Frame of an upright teaching microscope, 3,000 a year. Millimetres from optical axis and bench, y rearward.
- Focus drive: two 16 mm sleeves on one cross axis at y 141, z 64, flanges at x ±45.5.
- Two roller rails, 75 x 8.3 x 8, backs at y 124.5, centres x ±20.5, z 132. They need preload; the stage weighs 19 N, and a hand on its front edge adds 10 N and 2.2 N m.
- Two 8 mm posts on the stage pass through the column and end its stroke: lower post at z 105, upper at z 146.
- Arm: head socket, 51 mm spigot, 67 mm flange at z 293; nosepiece, 72 mm wide, enters from below to z 286.
- Foot: field lens neck 50 mm, flange against z 73; 30 W lamp beneath.
- Bottom plate against z 9.5; feet at (±28, -54), (±84, 220).
- Rear cover screws: (±82, 234, 40), (±46, 202, 200). Dimmer bush, 7 mm: (63, 200.5, 122.5).

The stage needs open sides between a lamp below and a head above, so the frame is a C. Die-cast A380 gives foot, column, arm and screw bosses in one piece with walls mostly 4 mm thick. Back and underside stay open: the cores draw there, and rack and wiring go in the same way.

Seats for sleeves, rails, head and field lens are milled. The sleeve bore is reamed through both sides in one pass, so the two bearings line up. One rail lies against a milled shoulder at x -24.65. Three M3 screws in the pocket's opposite wall press the other rail inward and preload the rollers.

The posts run in a 10 mm slot from z 101 to z 150. Its ends meet their 4 mm radius at z 105 and z 146.

The rear flares to about 190 mm to cover the rear feet. Five slots behind the field lens let the lamp's heat out.

The part in build123d (millimetres):

```python
"""Stand."""

from functools import cache
from math import cos, radians, sin, tan
from build123d import *

PITCH = {2: 0.4, 2.5: 0.45, 3: 0.5, 4: 0.7, 5: 0.8}
UP = (0, 0, 1)
DOWN = (0, 0, -1)
LEFT = (-1, 0, 0)
FRONT = (0, -1, 0)
SIDES = (-1, 1)
ON_BASE = (Align.CENTER, Align.CENTER, Align.MIN)
FOOT_H, BASE_TOP, ARM_TOP, ARM_FRONT, ARM_ROOF = 8, 80, 295, -34, 286
STAND_WALL = 4
PANEL_STEP = 1.5
STAND_ROWS = [  # z; y where the flare starts; y and flare at the crease; y and flare at the seam; y of the cover's back
    (0, 160, 215, 48, 236, 48.5, 241), (40, 180, 220, 44.5, 238, 45, 245), (80, 189, 220, 39.5, 236, 40, 246),
    (120, 186, 213, 32, 231, 32.5, 244), (160, 174, 194, 22, 222, 23, 238), (200, 151, 161, 10, 206, 12.5, 227),
    (240, 112, 120, 1.5, 185, 3.5, 211), (280, 100, 120, 0.2, 156, 0.3, 189), (320, 90, 110, 0.2, 120, 0.3, 162)]
NOSE_CURVE, NOSE_AXIS = [(-66, 7), (-59, 47), (-39, 82)], 110
THROAT_HALF, THROAT_FOOT, THROAT_Y, BEVEL_HALF, BEVEL_Y = 28, 74, 117, 49, 136
CHANNEL_HALF, CHANNEL_END = 37.5, 62  # the arm is open below, round the nosepiece
POCKET_HALF, POCKET_BACK, POCKET_TOP = 27, 125.5, 182
VENT_PITCH, VENT_Y, VENT_L, VENT_W = 10, 56, 32, 3
FEET = [(s * x, y) for x, y in ((28, -54), (84, 220)) for s in SIDES]
PLATE_SCREWS = [(s * 35.5, 35) for s in SIDES]
COVER_SCREWS = [(s * x, y, z) for x, y, z in ((82, 234, 40), (46, 202, 200)) for s in SIDES]
DIMMER = Plane((63, 200.5, 122.5), x_dir=(6, 5, 0), z_dir=(5, -6, 0))
DIMMER_SEAT, DIMMER_BACK = -1, -5
FOCUS_X, FOCUS_Y, FOCUS_Z = 45.5, 141, 64
FOCUS = {s: Plane((s * FOCUS_X, FOCUS_Y, FOCUS_Z), x_dir=FRONT, z_dir=(s, 0, 0)).location for s in SIDES}
LIFT = (-20, 1)
SLEEVE_D = 16
SLEEVE_SCREW_R = 14.5
SEAT_D = 40
RAIL_W = 8.3
RAIL_H = 8
RAIL_Z = 141.5
RAIL_SEAT = 124.5
FIXED_RAIL_X = 20.5
RAIL_SCREWS = (-25, 0, 25)
FIXED_RAIL_Z = RAIL_Z + sum(LIFT) / 2  # the rails are level at half the stroke
RAIL_SIDE = FIXED_RAIL_X + RAIL_W / 2
RIB_H = 4
RACK_POSTS = (125, 145)
POST_D = 8
SLOT_W = 10
NECK_D = 50
FIELD_SEAT, FIELD_SCREW_R, THIRDS = 73, 29.5, (90, 210, 330)
HEAD_Z, SOCKET_D, SOCKET_FLANGE, SOCKET_T, SOCKET_SCREW_R, LOCK_Z = 296, 51, 67, 3, 29, -6.5
SHEET = 1.5
CHASSIS_TOP = FOOT_H + SHEET
STAND_EARTH = (-20, POCKET_BACK + STAND_WALL, 92)


def polar(r, angle, z=0):
    return Vector(r * cos(radians(angle)), r * sin(radians(angle)), z)


def aim(at, way):
    return Plane(at, z_dir=way).location


def spot(frame, *at):
    return (frame * Pos(*at)).position


def contour(z, *steps):
    """(r, z) corners from z upward. A step is (diameter, up to z) or (diameter, tapering to, up to z)."""
    points = []
    for *d, top in steps:
        points += [(d[0] / 2, z), (d[-1] / 2, top)]
        z = top
    return list(dict.fromkeys(points))


def hole(at, along, d, depth, **finish):
    return {"at": tuple(at), "along": tuple(along), "d": d, "depth": depth, **finish}


def tapped(at, along, size, length, pitch=None):
    pitch = pitch or PITCH[size]
    return hole(at, along, round(size - pitch, 1), length + 2 * pitch, tap=size, tap_depth=length, pitch=pitch)


def reamed(at, along, d, depth):
    return hole(at, along, round(d - 0.2, 1), depth, ream=d)


def drill(holes):
    cutters = []
    for h in holes:
        d = h.get("ream", h["d"])
        steps = [(h["tap"], h["tap_depth"])] if "tap" in h else [(h["countersink"] + 2, d, (h["countersink"] - d) / 2)] if "countersink" in h else []
        section = Wire.make_polygon([(0, -1), *contour(-1, *steps, (d, h["depth"])), (0, h["depth"] + h.get("point", 0))])
        cutters.append(aim(h["at"], h["along"]) * Solid.revolve(Plane.XZ * Face(section), 360, Axis.Z))
    add(cutters, mode=Mode.SUBTRACT)


def block(x, y, z, mode=Mode.ADD):
    with Locations((sum(x) / 2, sum(y) / 2, sum(z) / 2)):
        Box(abs(x[1] - x[0]), abs(y[1] - y[0]), abs(z[1] - z[0]), mode=mode)


def drafted(plane, x, y, height, r, draft=2, mode=Mode.ADD):
    """A boss or pocket with round corners that narrows as it leaves the plane."""
    lean = abs(height) * tan(radians(draft))
    middle = plane.location * Pos(sum(x) / 2, sum(y) / 2)
    faces = []
    for z, less in ((0, 0), (height, lean)):
        with BuildSketch() as outline:
            RectangleRounded(abs(x[1] - x[0]) - 2 * less, abs(y[1] - y[0]) - 2 * less, r - less)
        faces.append(middle * Pos(0, 0, z) * outline.face())
    loft(faces, ruled=True, mode=mode)


def side_x(y, z):
    """The stand's flat side leans in upward and forward."""
    return 46 + 0.01 * y - 0.019 * z


def mirrored(half, z=0):
    return Face(Wire.make_polygon([(x, y, z) for x, y in half] + [(-x, y, z) for x, y in half[::-1]]))


def before_seam(top=400, bottom=-100):
    """All that lies in front of the seam between stand and cover."""
    seam = [(row[4], row[0]) for row in STAND_ROWS]
    with BuildPart() as space:
        with BuildSketch(Plane.YZ):
            with BuildLine():
                Spline(*seam)
                Polyline(seam[-1], (seam[-1][0], top), (-200, top), (-200, bottom), (seam[0][0], bottom), seam[0])
            make_face()
        extrude(amount=200, both=True)
    return space.part


def throat(wall):
    """The opening of the C, bevelled toward both sides."""
    with BuildPart() as opening:
        for x in (-BEVEL_HALF, -THROAT_HALF, THROAT_HALF, BEVEL_HALF):
            bevel = abs(x) == BEVEL_HALF
            back, floor, roof = (BEVEL_Y if bevel else THROAT_Y) + wall, BASE_TOP - wall - 2 * bevel, 252 + wall + bevel
            with BuildSketch(Plane.YZ.offset(x)):
                with BuildLine():
                    Polyline((64, roof), (23, roof + 7), (-90, roof + 48), (-90, floor - 1.6), (THROAT_FOOT, floor))
                    bend = TangentArc((THROAT_FOOT, floor), (back, floor + back - THROAT_FOOT), tangent=(1, 0.01))
                    Line(bend @ 1, (back, 195 - 16 * bevel))
                    TangentArc((back, 195 - 16 * bevel), (64, roof), tangent=(0, 1))
                make_face()
        loft(ruled=True)
    return opening.part


@cache
def stand_form(wall=0):
    """The stand's outside or, with a wall, the room in it; both run on past the seam."""
    sections = []
    for z, start, crease, flare, seam, full, _ in STAND_ROWS:
        plan = [(-80, 0), (start, 0), (crease, flare), (seam + 15, full + 15 * (full - flare) / (seam - crease))]
        sections.append(mirrored([(side_x(y, z) + out - wall, y + wall / 2) for y, out in plan], z))
    front, bottom = (CHANNEL_END + wall, 0) if wall else (ARM_FRONT, FOOT_H)
    with BuildPart() as form:
        loft(sections)
        with BuildSketch(Plane.YZ):
            Polygon((-90, bottom), (270, bottom), (270, ARM_TOP + 1.2 - wall), (front, ARM_TOP - 1.8 - wall * 0.75), (front, 150), (-90, 150), align=None)
        extrude(amount=120, both=True, mode=Mode.INTERSECT)
        add(throat(wall), mode=Mode.SUBTRACT)
        with BuildSketch(Plane.YZ) as nose:
            with BuildLine():
                curve = ThreePointArc(*[(y + wall * (1 + z / 300), z) for y, z in NOSE_CURVE])
                Polyline(curve @ 1, (-120, 90), (-120, -1), ((curve @ 0).X, -1), curve @ 0)
            make_face()
        form.pending_faces.clear(), form.pending_face_planes.clear()
        upright = Axis((0, NOSE_AXIS, 0), UP)
        revolve(nose.sketch.rotate(upright, -30), upright, 60, mode=Mode.SUBTRACT)
    return form.part


PRELOAD_HOLES = [tapped((x, RAIL_SEAT - RAIL_H / 2, FIXED_RAIL_Z + z), LEFT, 3, x - RAIL_SIDE) for x, z in zip((41, 33.5, 33), RAIL_SCREWS)]
STAND_HOLES = [
    *PRELOAD_HOLES,
    *[tapped((x, y, CHASSIS_TOP), UP, 3, 7) for x, y in FEET + PLATE_SCREWS],
    *[tapped(at, FRONT, 3, 8) for at in COVER_SCREWS],
    *[tapped((s * FOCUS_X, FOCUS_Y, FOCUS_Z + t * SLEEVE_SCREW_R), (-s, 0, 0), 3, 8) for s in SIDES for t in SIDES],
    *[hole((s * FIXED_RAIL_X, POCKET_BACK + STAND_WALL, FIXED_RAIL_Z + z), FRONT, 4.5, 7) for s in SIDES for z in RAIL_SCREWS],
    *[tapped(polar(FIELD_SCREW_R, a, FIELD_SEAT), UP, 3, 8) for a in THIRDS],
    *[tapped(polar(SOCKET_SCREW_R, a, HEAD_Z - SOCKET_T), DOWN, 3, 9) for a in THIRDS],
    reamed(FOCUS[1].position, LEFT, SLEEVE_D, 2 * FOCUS_X + 2), hole((41, 0, HEAD_Z + LOCK_Z), LEFT, 4.3, 17),
    hole(spot(DIMMER.location, 0, 0, DIMMER_SEAT), -DIMMER.z_dir, 7.3, 6), tapped(STAND_EARTH, FRONT, 4, 6)]
RACK_SLOT = (RACK_POSTS[0] + LIFT[0] + (SLOT_W - POST_D) / 2, RACK_POSTS[1] + LIFT[1] - (SLOT_W - POST_D) / 2)  # its ends stop the focus


def vents():
    with BuildPart() as slots:
        for k in range(-2, 3):
            drafted(Plane.XY.offset(BASE_TOP - 6), (k * VENT_PITCH - VENT_W / 2, k * VENT_PITCH + VENT_W / 2), (VENT_Y - VENT_L / 2, VENT_Y + VENT_L / 2), 7, 1.4, 3)
    return slots.part


@cache
def stand_casting():
    with BuildPart() as room:
        add(stand_form(STAND_WALL))
        with BuildSketch(Plane.XZ.offset(-POCKET_BACK - STAND_WALL)):  # behind the focus pocket
            with Locations((0, BASE_TOP - 1)):
                Rectangle(2 * POCKET_HALF + 6, POCKET_TOP - BASE_TOP + 4, align=(Align.CENTER, Align.MIN))
        extrude(amount=50, taper=-2, mode=Mode.SUBTRACT)
        with Locations((0, 0, FIELD_SEAT - 0.5)):
            Cone(34, 34.5, 5, align=ON_BASE, mode=Mode.SUBTRACT)
        for x, y in FEET[:2]:
            drafted(Plane.XY.offset(CHASSIS_TOP), (x - 3.5, x + 3.5), (y - 15, y + 3.5), 70, 3, -1, Mode.SUBTRACT)
        for s, (x, y) in zip(SIDES, PLATE_SCREWS):
            drafted(Plane.XY.offset(CHASSIS_TOP), (x - s * 3.2, x + s * 15), (y - 3.2, y + 3.2), 70, 3, -0.7, Mode.SUBTRACT)
        for s, (x, y) in zip(SIDES, FEET[2:]):
            block((x - s * 5, x + s * 20), (y - 30, y + 6), (CHASSIS_TOP, CHASSIS_TOP + 6), Mode.SUBTRACT)
            for z in (FOCUS_Z - SLEEVE_SCREW_R, FOCUS_Z + SLEEVE_SCREW_R):
                drafted(Plane.XZ.offset(-FOCUS_Y - 4), (s * 40, s * 48), (z - 3.3, z + 3.3), FOCUS_Y + 4 - THROAT_FOOT, 1.5, -0.6, Mode.SUBTRACT)
        for s, (x, y, z) in zip(SIDES * 2, COVER_SCREWS):
            drafted(Plane.XZ.offset(-y), (x - s * 3.5, x + s * 20), (z - 3.5, z + 3.5), 60, 3, -0.8, Mode.SUBTRACT)
    with BuildPart() as stand:
        add(stand_form())
        for s in SIDES:  # the band round the throat lies below the side panels
            a, b, c = (Vector(s * (side_x(y, z) - PANEL_STEP), y, z) for y, z in ((0, 0), (s, 0), (0, 1)))
            split(bisect_by=Plane(a, z_dir=(b - a).cross(c - a)), keep=Keep.BOTTOM)
        fillet(stand.edges().filter_by(lambda e: e.center().Y < -45 and 20 < e.center().Z < 70), 8)
        fillet(stand.edges().filter_by(lambda e: e.center().Y < 60 and 70 < e.center().Z < BASE_TOP), 3.5)
        with BuildSketch(Plane.YZ, mode=Mode.PRIVATE) as band:
            with BuildLine():
                rim = FilletPolyline((-35, 0), (-33, 47), (124, 49), (137, 205), (100, 215), radius=34)
                Polyline(rim @ 1, (-90, 220), (-90, 0), rim @ 0)
            make_face()
        add(stand_form() - extrude(band.sketch, 60, both=True, mode=Mode.PRIVATE))
        add(room.part, mode=Mode.SUBTRACT)
        add(before_seam(), mode=Mode.INTERSECT)
        with BuildSketch(Plane.XZ.offset(-POCKET_BACK)):  # pocket for the focus ways
            with Locations((0, BASE_TOP + 2)):
                RectangleRounded(2 * POCKET_HALF - 1, POCKET_TOP - BASE_TOP - 2, 2, align=(Align.CENTER, Align.MIN))
        extrude(amount=50, taper=-1, mode=Mode.SUBTRACT)
        for s in SIDES:
            drafted(Plane.XZ.offset(-POCKET_BACK), (s * FIXED_RAIL_X - 4.3, s * FIXED_RAIL_X + 4.3), (FIXED_RAIL_Z - 35, FIXED_RAIL_Z + 35), 2, 4, 5)
        drafted(Plane.XZ.offset(-POCKET_BACK), (-POCKET_HALF - 1, 0.7 - RAIL_SIDE), (FIXED_RAIL_Z - 32, FIXED_RAIL_Z + 32), RIB_H + 2, 1, 3)
        with BuildSketch(Plane.XZ.offset(-POCKET_BACK - STAND_WALL)):
            SlotCenterPoint((0, sum(RACK_SLOT) / 2), (0, RACK_SLOT[1]), SLOT_W)
        extrude(amount=STAND_WALL + 1, taper=-2, mode=Mode.SUBTRACT)
        drafted(Plane.XZ.offset(-ARM_FRONT), (-CHANNEL_HALF, CHANNEL_HALF), (230, ARM_ROOF), ARM_FRONT - CHANNEL_END, 2, 0.6, Mode.SUBTRACT)
        block((-50, 50), (ARM_FRONT, ARM_FRONT + 2), (230, ARM_ROOF), Mode.SUBTRACT)
        with BuildSketch(DIMMER.offset(DIMMER_BACK)):
            Circle(10)
        extrude(amount=3, dir=FRONT)
        with BuildSketch(DIMMER.offset(DIMMER_SEAT)):
            Circle(8)
        extrude(amount=3, dir=FRONT, mode=Mode.SUBTRACT)
    return stand.part


with BuildPart() as stand:
    add(stand_casting())
    add(vents(), mode=Mode.SUBTRACT)
    with Locations(*FOCUS.values()):
        Cylinder(SEAT_D / 2, 3, align=ON_BASE, mode=Mode.SUBTRACT)
    with Locations((0, 0, HEAD_Z - SOCKET_T)):
        Cylinder(SOCKET_FLANGE / 2 + 1.5, 3, align=ON_BASE, mode=Mode.SUBTRACT)
        Cylinder(SOCKET_D / 2, 20, mode=Mode.SUBTRACT)
    with Locations((0, 0, FIELD_SEAT - 1)):
        Cylinder(34.5, 1, align=ON_BASE, mode=Mode.SUBTRACT)
        Cylinder(NECK_D / 2 + 0.1, 10, align=ON_BASE, mode=Mode.SUBTRACT)
    block((-RAIL_SIDE, 25), (RAIL_SEAT - RAIL_H, RAIL_SEAT), (FIXED_RAIL_Z - 36, FIXED_RAIL_Z + 36), Mode.SUBTRACT)
    drill(STAND_HOLES)

result = stand.part
```
